This part carries one coil of a three-phase reactor and ties the core's two stacks together. Take the top of the lower yoke, at the leg's centre, as datum.

- The leg is 22.5 × 25.5 mm and 61 mm long. The upper yoke starts at 63.8 mm. Both yokes are 25.5 mm deep and 27.25 mm high.
- Neighbouring legs are 49.75 mm away.
- A 0.4 mm strip lies behind one leg.
- On the outer legs, M4 bolts pass 6.5 mm outward of centre, at -11.5 and +77.5 mm. Steel bushes on them, 6.4 mm across and 2.5 mm long (2.1 mm where they stand on the strip), stand on both yoke faces.
- The coil is 40 turns of 4 × 1.75 mm flat wire in four layers, bent to 3.5 mm radius or more. Its start leaves on edge, sleeved, at the front.
- More than 22 mm forward of centre, stay below 62 mm.

The coil reaches 175 °C and is tested at 2.2 kV. A tie may take 216 N. We need 60,000 a year, ideally of one kind.

Glass-filled PPS stands the 175 °C coil, and injection moulding gives tube, flanges and ties in one piece. The mould parts across the flanges, with slides for the bore and the tabs' inner faces.

The bore is 23 × 26.4 mm at mid-length, so the strip fits behind the leg. The tube's corners have the wire's 3.5 mm bend radius. This thins the wall there to about 0.7 mm at the coil's ends, which the voltage test must prove.

Flanges 46 mm apart hold eleven wire widths: ten turns and the climb. A 2.6 mm slit lets the start out on edge.

Tabs reach over both yokes, front and back, with bevelled tips that lead the stacks in. They end 0.15 mm below the bushes' faces, so the bolts never squeeze plastic. Each tab has two 6.5 mm holes, one on either side, so the same bobbin fits left and right. Through the holes a tab still has about 16 mm², or about 13 MPa on average under 216 N, and about 33 MPa at the edge beside the loaded hole.

The model, in CadQuery:

```python
"""Bobbin. Its origin is at mid-length, 31.5 mm above the top of the lower yoke; its front faces -Y."""

from math import radians, tan
import cadquery as cq

DRAFT = 0.5
SLOPE = tan(radians(DRAFT))
SIDES = (-1, 1)
CORE_W, STACK = 122, 25.5
LEG_W = 22.5
YOKE_H = (CORE_W - 3 * LEG_W) / 2
LEG_PITCH = LEG_W + YOKE_H
CORE_Z = 5.25  # underside of the core; the Z constants count from the mounting panel, 32.5 mm below the top of the lower yoke
YOKE_Z = CORE_Z + YOKE_H
BOLT_X = 56.25
LOW_BOLT_Z = 21
TOP_BOLT_Z = 110
TAB_HOLE_X = BOLT_X - LEG_PITCH
BUSH_D = 6.4
BUSH_L = 2.5
SEAT_Y = STACK / 2 + BUSH_L
BOBBIN_L = 63
BOBBIN_Z = YOKE_Z + BOBBIN_L / 2
BORE_W, BORE_D, BORE_R = LEG_W + 0.5, STACK + 0.9, 0.8
TUBE_W, TUBE_D, TUBE_R, COLLAR_R = 25.9, 29.4, 3.5, 0.7
FLANGE_W, FLANGE_D, FLANGE_T, FLANGE_R = 46, 54, 1.7, 6
COIL_H = 46
TAB_W, TAB_REACH, TAB_R = 24, 57, 2
TAB_Y = SEAT_Y - 0.15  # the bushes stand proud of the tabs
TAB_HOLE, TAB_BEVEL, TAB_BEVEL_L = BUSH_D + 0.1, 0.7, 3
POCKET_W, POCKET_H, POCKET_Y = 12, 7, 28
POCKET_SLOT_W, POCKET_SLOT_H, POCKET_SLIT = 9, 3.5, 2.6


def tube_section(y=TUBE_D / 2, corner=TUBE_R):
    """The outside of the bobbin's tube, drafted to front and back."""
    x = TUBE_W / 2
    points = [(x, 0), (x - y * SLOPE, y), (y * SLOPE - x, y), (-x, 0), (y * SLOPE - x, -y), (x - y * SLOPE, -y)]
    return cq.Sketch().polygon([*points, points[0]]).vertices(">Y or <Y").fillet(corner).reset()


def bobbin_bore():
    """Half of the room for the core: drafted through the tube and between the tabs, whose tips are bevelled to lead the stacks in."""
    collar, bevel = BOBBIN_L / 2, TAB_REACH - TAB_BEVEL_L
    side = [(BORE_D / 2 + z * SLOPE + out, z) for z, out in ((collar, 0), (bevel, 0), (TAB_REACH, TAB_BEVEL))]
    section = cq.Sketch().rect(BORE_W, BORE_D).vertices().fillet(BORE_R).reset()
    gap = (
        cq.Workplane("YZ", origin=(-FLANGE_W / 2, 0, 0))
        .polyline([*side, *[(-y, z) for y, z in reversed(side)]])
        .close()
        .extrude(FLANGE_W)
    )
    return cq.Workplane("XY").placeSketch(section).extrude(collar, taper=-DRAFT).union(gap)


# Flange, with a terminal pocket at its front, whose slit runs in to the tube
flange = (
    cq.Workplane("XZ", origin=(0, 0, (COIL_H + FLANGE_T) / 2))
    .rect(FLANGE_W, FLANGE_T)
    .extrude(FLANGE_D / 2, taper=DRAFT)
    .faces("<Y")
    .edges("|Z")
    .fillet(FLANGE_R)
    .mirror("XZ", union=True)
)
pocket = (
    cq.Workplane("XZ", origin=(0, 0, (COIL_H + POCKET_H) / 2))
    .rect(POCKET_W, POCKET_H)
    .extrude(POCKET_Y, taper=DRAFT)
)

# Tube, collar and tie tabs
tube = cq.Workplane("XY").placeSketch(tube_section()).extrude(BOBBIN_L / 2)
collar = (
    cq.Workplane("XY", origin=(0, 0, (COIL_H + FLANGE_T) / 2))
    .placeSketch(tube_section(TAB_Y, COLLAR_R))
    .extrude((BOBBIN_L - COIL_H - FLANGE_T) / 2)
)
tabs = (
    cq.Workplane("XY", origin=(0, 0, BOBBIN_L / 2))
    .box(TAB_W, 2 * TAB_Y, TAB_REACH - BOBBIN_L / 2, centered=(True, True, False))
    .faces(">Z")
    .edges("|Y")
    .fillet(TAB_R)
)
bobbin = flange.union(pocket).union(tube).union(collar).union(tabs)

for width, height in ((POCKET_SLOT_W, POCKET_SLOT_H), (POCKET_SLIT, POCKET_H + 1)):
    slot = (
        cq.Workplane("ZX", origin=(0, -POCKET_Y, (COIL_H + POCKET_H) / 2))
        .rect(height, width)
        .extrude(POCKET_Y - TAB_Y, taper=DRAFT)
    )
    bobbin = bobbin.cut(slot)

bobbin = bobbin.cut(bobbin_bore()).mirror("XY", union=True)

# Two holes a tab, so that one bobbin serves every leg
holes = (
    cq.Workplane("XZ", origin=(0, TAB_Y, 0))
    .pushPoints([(s * TAB_HOLE_X, z - BOBBIN_Z) for s in SIDES for z in (LOW_BOLT_Z, TOP_BOLT_Z)])
    .circle(TAB_HOLE / 2)
    .extrude(2 * TAB_Y)
)
result = bobbin.cut(holes)
```
